Housing for a robot's shoulder shaft, outside the torso's side wall. Ten a year; damp air, some spray.

Distances run outward from the wall's outer face.

- Wall: 4.5 thick, hole 92.4, four M4 on a 138 circle, one of them on +x. Its nearest edge is 79 from the axis.
- Two 6001 bearings (12 × 28 × 8), set by the shaft at -1 to 7 and 20 to 28; between them a 13 mm spacer for the outer rings and another for the inner.
- The arm's disc turns from 21 outward, outside radius 30.5; the shaft's hub turns from 32 outward.
- Servo leads pass at radius 38, with plugs 11.8 × 10.5, and swing 180° with the arm.
- Opposite them, a 4 mm pin on the disc at radius 55.5 reaches in to 12. It must stop the arm 3° beyond each end of those 180°.
- Two limit switches sit inside on M2 screws, at (-13.5, ±19.5) and (-13.5, ±29); leads centred on +x.

Loads: 14 N m bending, 7 N m on the stop.

Damp air decides the material: bearing seats in nylon would move as it swells, so this is acetal, turned from a blank, with the slots milled.

The body is 156 mm across and 20 thick, with a 92 mm pilot through the wall. A 44 mm boss carries the outer bearing on to a lip at 28 mm. A circlip behind the inner bearing closes the stack, so both go in from inside. The bearings' middles are 21 mm apart: 14 N m gives 670 N, or 3 MPa on a 28 × 8 seat.

An arc slot 12 mm wide runs right through for the leads and their plugs, with 180° between its end centres. It leaves 2 mm of wall in the pilot.

The stop is a second arc, 6 mm wide and 10 deep. The pin meets its ends at ±93° with 7 / 0.0555 = 126 N, about 4 MPa over 8 mm of pin. The M4 heads are sunk 5 mm and lie below the face.

The part in OpenSCAD (millimetres):

```openscad
// Shoulder flange.
// Holds both bearings of the shoulder between a lip and a circlip; one arc slot passes the leads, the other is the stop.

$fn = 192;

PITCH_RANGE = [-45, 135];
OVERTRAVEL = 3;  // from the controller's limit to the shoulder's stop
THREAD_PITCH = 0.4;  // M2
CLEAR = 4.5;  // M4
SKIN = 1.5;
STOUT = 3;
LEAD_IN = 0.5;
PLASTIC_GRIP = 0.09;
BEARING_D = 28;  // 6001, outside
CIRCLIP_GROOVE = 29.4;
CIRCLIP_SLOT = 1.3;
CIRCLIP_EDGE = 2.2;
SWITCH_PITCH = 9.5;
SWITCH_NOSE = [6.3, 12];
SWITCH_PRESS = 2;
SWITCH_R = 18;
SWITCH_CAM = 7;
FLANGE_D = 156;
FLANGE_T = 20;
FLANGE_PCD = 138;
FLANGE_SINK = [8, 5];  // diameter, depth
FLANGE_ROUND = 4;
FLANGE_PILOT = 92;
FLANGE_BOSS = 44;
FLANGE_TOP = 30;
FLANGE_LIP = 2;
FLANGE_LIP_R = 12;
WALL = SKIN + STOUT;
CABLE_R = 38;
CABLE_SLOT = 12;
STOP_R = 55.5;
STOP_SLOT = [6, 10];  // width, depth
STOP_PIN = 4;
EPS = 0.01;

SHOULDER_SEAT = BEARING_D / 2 - PLASTIC_GRIP / 2;
INNER_BEARING_Z = CIRCLIP_EDGE + CIRCLIP_SLOT - WALL;
PITCH_HALF = (PITCH_RANGE[1] - PITCH_RANGE[0]) / 2;
STOP_HALF = PITCH_HALF + OVERTRAVEL - (STOP_SLOT[0] - STOP_PIN) / 2 / STOP_R * 180 / PI;

function polar(r, angle) = r * [cos(angle), sin(angle)];

function arc(centre, r, from, to, steps) =
    [for (k = [0:steps]) centre + polar(r, from + (to - from) * k / steps)];

FLANGE_PROFILE = concat(
    [[SHOULDER_SEAT, LEAD_IN - WALL],
     [SHOULDER_SEAT + LEAD_IN, -WALL],
     [FLANGE_PILOT / 2 - LEAD_IN, -WALL],
     [FLANGE_PILOT / 2, LEAD_IN - WALL],
     [FLANGE_PILOT / 2, 0],
     [FLANGE_D / 2 - LEAD_IN, 0],
     [FLANGE_D / 2, LEAD_IN]],
    arc([FLANGE_D / 2 - FLANGE_ROUND, FLANGE_T - FLANGE_ROUND], FLANGE_ROUND, 0, 90, 24),
    [[FLANGE_BOSS / 2, FLANGE_T],
     [FLANGE_BOSS / 2, FLANGE_TOP - LEAD_IN],
     [FLANGE_BOSS / 2 - LEAD_IN, FLANGE_TOP],
     [FLANGE_LIP_R, FLANGE_TOP],
     [FLANGE_LIP_R, FLANGE_TOP - FLANGE_LIP],
     [SHOULDER_SEAT, FLANGE_TOP - FLANGE_LIP]]);

function drill_point(r) = r / tan(59);

// A hole down from z = 0.
module drilled(d, depth, blind = false) {
    translate([0, 0, -depth]) cylinder(d = d, h = depth + EPS);
    if (blind)
        rotate_extrude()
            polygon([[0, EPS - depth], [d / 2, EPS - depth], [d / 2, -depth],
                     [0, -depth - drill_point(d / 2)]]);
}

// A thread, plain at its major diameter; a blind one is drilled three pitches deeper.
module tapped(d, depth, blind = false) {
    drilled(d, depth);
    if (blind)
        drilled(d - THREAD_PITCH, depth + 3 * THREAD_PITCH, blind = true);
}

module arc_slot(r, width, middle, half) {
    a = middle - half;
    c = middle + half;
    steps = 96;
    inner = arc([0, 0], r - width / 2, c, a, steps);
    outer = arc([0, 0], r + width / 2, a, c, steps);
    polygon(concat(
        arc(polar(r, c), width / 2, c, c + 180, 48),
        [for (k = [1:steps - 1]) inner[k]],
        arc(polar(r, a), width / 2, a + 180, a + 360, 48),
        [for (k = [1:steps - 1]) outer[k]]));
}

// The screws of the two switches that the cam trips, at the ends of its travel either side of +x.
module switch_screws() {
    for (flip = [0, 1])
        mirror([0, flip, 0])
            rotate(PITCH_HALF)
                translate([SWITCH_R, SWITCH_CAM / 2 - SWITCH_PRESS])
                    rotate(180)
                        translate(-SWITCH_NOSE)
                            for (side = [-1, 1])
                                translate([side * SWITCH_PITCH / 2, 0]) children();
}

module shoulder_flange() {
    difference() {
        rotate_extrude() polygon(FLANGE_PROFILE);

        translate([0, 0, INNER_BEARING_Z - CIRCLIP_SLOT])
            cylinder(d = CIRCLIP_GROOVE, h = CIRCLIP_SLOT);

        translate([0, 0, -WALL - EPS])
            linear_extrude(WALL + FLANGE_T + 2 * EPS)
                arc_slot(CABLE_R, CABLE_SLOT, 0, PITCH_HALF);

        translate([0, 0, FLANGE_T - STOP_SLOT[1]])
            linear_extrude(STOP_SLOT[1] + EPS)
                arc_slot(STOP_R, STOP_SLOT[0], 180, STOP_HALF);

        for (angle = [0:90:270])
            rotate(angle) translate([FLANGE_PCD / 2, 0, FLANGE_T]) {
                drilled(FLANGE_SINK[0], FLANGE_SINK[1]);
                drilled(CLEAR, FLANGE_T + EPS);
            }

        translate([0, 0, -WALL])
            switch_screws()
                rotate([180, 0, 0]) tapped(2, 7, blind = true);
    }
}

shoulder_flange();
```
